Design the outer body of a folding propeller blade for a spraying drone. Two blades make a rotor that turns clockwise seen from above. It must lift 128 N for about 7 N m in hover, and run at up to 2,500 rpm.

Datum: the blade's hinge bolt, 36 mm from the rotor's axis, with x toward the tip. A bronze bush, 14 mm outside and 12 mm long, sits on the bolt. The hub's slot is 14.7 mm high and also holds two 1 mm washers and a thin spring. The next rotor at this height is 1,386 mm away, so keep the tip within 680 mm of the axis.

The body encloses a ready-made nylon core: 4.6 mm thick and 32 mm across round the bush, then 3.8 mm, thinning to 1.2 mm at x = 480. Its pips, up to 4 mm across at x = 135 and 350, reach both faces of the body and centre the core in the mould. Blades meet sun, spray and grit. 120,000 a year, at low cost.

Low cost at this volume points to injection moulding in glass-filled nylon, PA6-GF30, over the core. It is less stiff than carbon fibre, so the blade is thick: 11 mm near the root, 9.5 at x = 135 and 2.2 at the tip. The core keeps the layers over and under it to about 3.6 mm near the root, which cools without voids. Behind the core's rear edge the blade is solid and up to 5.5 mm thick, so voids can form there: cut up the first mouldings to look, and carry the core further back if they show any.

The tip is 599 mm from the bolt, so the rotor is 1,270 mm across. The chord is widest at 92 mm, and pitch falls from 15 degrees there to 7 at the tip. The section is thickest at 29 % of the chord, which keeps its mass forward, against flutter.

With its core a blade weighs about 0.26 kg and pulls 0.26 x 0.255 x 262² = 4.6 kN at full speed. The 38 x 12 mm eye has 288 mm2 beside the bush, so 16 MPa. The blade rises 35 mm toward its tip, which lets this pull balance the lift's bending. The gate is at the eye, so fibres run lengthwise.

The model, in FreeCAD:

```python
"""Clockwise blade."""

import FreeCAD as App
import Part
from FreeCAD import Vector
from math import radians, tan

SIDES = (1, -1)  # upper and lower face
BLADE_ROOT = 12
BLADE_EYE = 38
BLADE_BUSH_D = 14
BLADE = [(9, 15, -15, 0, 11, 0), (25, 15, -15, 0, 11, 0.4), (50, 20, -27, 9, 10.5, 1.8), (85, 27, -48, 14, 10, 3.5), (135, 30, -62, 15, 9.5, 6), (220, 28, -58, 14, 8.5, 10.5),
         (350, 22, -46, 11, 6.5, 18), (480, 15, -34, 9, 4.4, 26), (560, 8, -27, 8, 3.2, 32), (599, -6, -21, 7, 2.2, 35)]
AEROFOIL = [(0, 0), (0.03, 0.24), (0.12, 0.44), (0.29, 0.5), (0.58, 0.33), (0.84, 0.15)]
BLADE_NECK = [(0, 0), (0.03, 0.24), (0.12, 0.44), (0.31, 0.5), (0.63, 0.49), (0.87, 0.39), (1, 0.18)]
SPAR = [(0.1, 0.9, 3.8), (0.1, 0.9, 3.8), (0.07, 0.7, 3.8), (0.05, 0.66, 3.6), (0.05, 0.64, 3.4), (0.05, 0.6, 3), (0.08, 0.5, 1.8), (0.18, 0.38, 1.2)]  # chord from, to; thickness
GATE_FLAT = 0.2  # depth of the flat where the eye is gated
SPAR_EYE, SPAR_ROOT, SPAR_PIPS = 32, 4.6, (135, 350)  # the pips centre the spar in the second mould


def slope(angle):
    return tan(radians(angle))


def rect(x0, x1, y0, y1, z):
    """A closed rectangular wire at height z."""
    return Part.makePolygon([Vector(x0, y0, z), Vector(x1, y0, z), Vector(x1, y1, z), Vector(x0, y1, z), Vector(x0, y0, z)])


def revolved(profile):
    """A profile of (radius, z), revolved about Z."""
    points = [Vector(r, 0, z) for r, z in profile]
    face = Part.Face(Part.makePolygon(points + points[:1]))
    return face.revolve(Vector(0, 0, 0), Vector(0, 0, 1), 360)


def blade_body(hand, layers, eye, half, ruled=False):
    """A cambered, twisted loft on a round root; hand 1 turns anticlockwise."""
    sections = []
    for (x, lead, trail, pitch, _, rise), (start, end, thick, shape) in zip(BLADE, layers):
        camber, sides, tails = 0.0025 * pitch * (lead - trail), [], []
        for face in SIDES:
            points = []
            for share, height in shape:
                t = start + share * (end - start)
                y = lead + t * (trail - lead) + 0.2 * face * (share == 1)
                points.append(Vector(x, hand * y, rise + y * slope(pitch) + 4 * camber * t * (1 - t) + face * height * thick))
            curve = Part.BSplineCurve()
            curve.interpolate(Points=points, Parameters=[0.0, 0.07, 0.18, 0.36, 0.62, 0.86, 1.0])
            sides.append(curve.toShape())
            tails.append(points[-1])
        sections.append(Part.Wire([sides[0], Part.LineSegment(*tails).toShape(), sides[1]]))
    body = Part.makeLoft(sections, True, ruled, False, 8)

    root = revolved([(0, -half), (eye - half * slope(1), -half), (eye, 0), (eye - half * slope(1), half), (0, half)])
    root.rotate(Vector(0, 0, 0), Vector(0, 0, 1), 180)
    body = body.fuse(root)
    body = body.cut(Part.makeCylinder(BLADE_BUSH_D / 2, 2 * half, Vector(0, 0, -half)))

    levels = []
    for z in (-half - 1, 0, half + 1):
        grow = abs(z) * slope(1)
        levels.append(rect(-eye - 5 - grow, GATE_FLAT - eye + grow, -9 - grow, 9 + grow, z))
    return body.cut(Part.makeLoft(levels, True, True)).removeSplitter()


def whole_blade(hand):
    layers = [(0, 1, thick, AEROFOIL + [(1, 0.45 / thick)] if pitch else BLADE_NECK) for _, _, _, pitch, thick, _ in BLADE]
    return blade_body(hand, layers, BLADE_EYE / 2, BLADE_ROOT / 2)


def spar_with_pips(hand):
    rises = {row[0]: row[5] for row in BLADE}
    spar = blade_body(hand, [(*row, BLADE_NECK) for row in SPAR], SPAR_EYE / 2, SPAR_ROOT / 2, ruled=True)
    for x in SPAR_PIPS:
        pip = revolved([(0, -8), (1.2, -8), (2, 0), (1.2, 8), (0, 8)])
        pip.Placement = App.Placement(Vector(x, 0, rises[x] + 2), App.Rotation(Vector(0, 0, 1), 40))
        spar = spar.fuse(pip)
    return spar.removeSplitter()


def gate_stub():
    """What trimming leaves of the spar's gate."""
    return Part.makeBox(1, 3.2, 2.5, Vector(-SPAR_EYE / 2, -1.6, -0.5))


hand = -1

skin = whole_blade(hand)
skin = skin.cut(spar_with_pips(hand)).cut(gate_stub())

result = skin.removeSplitter()
Part.show(result)
```
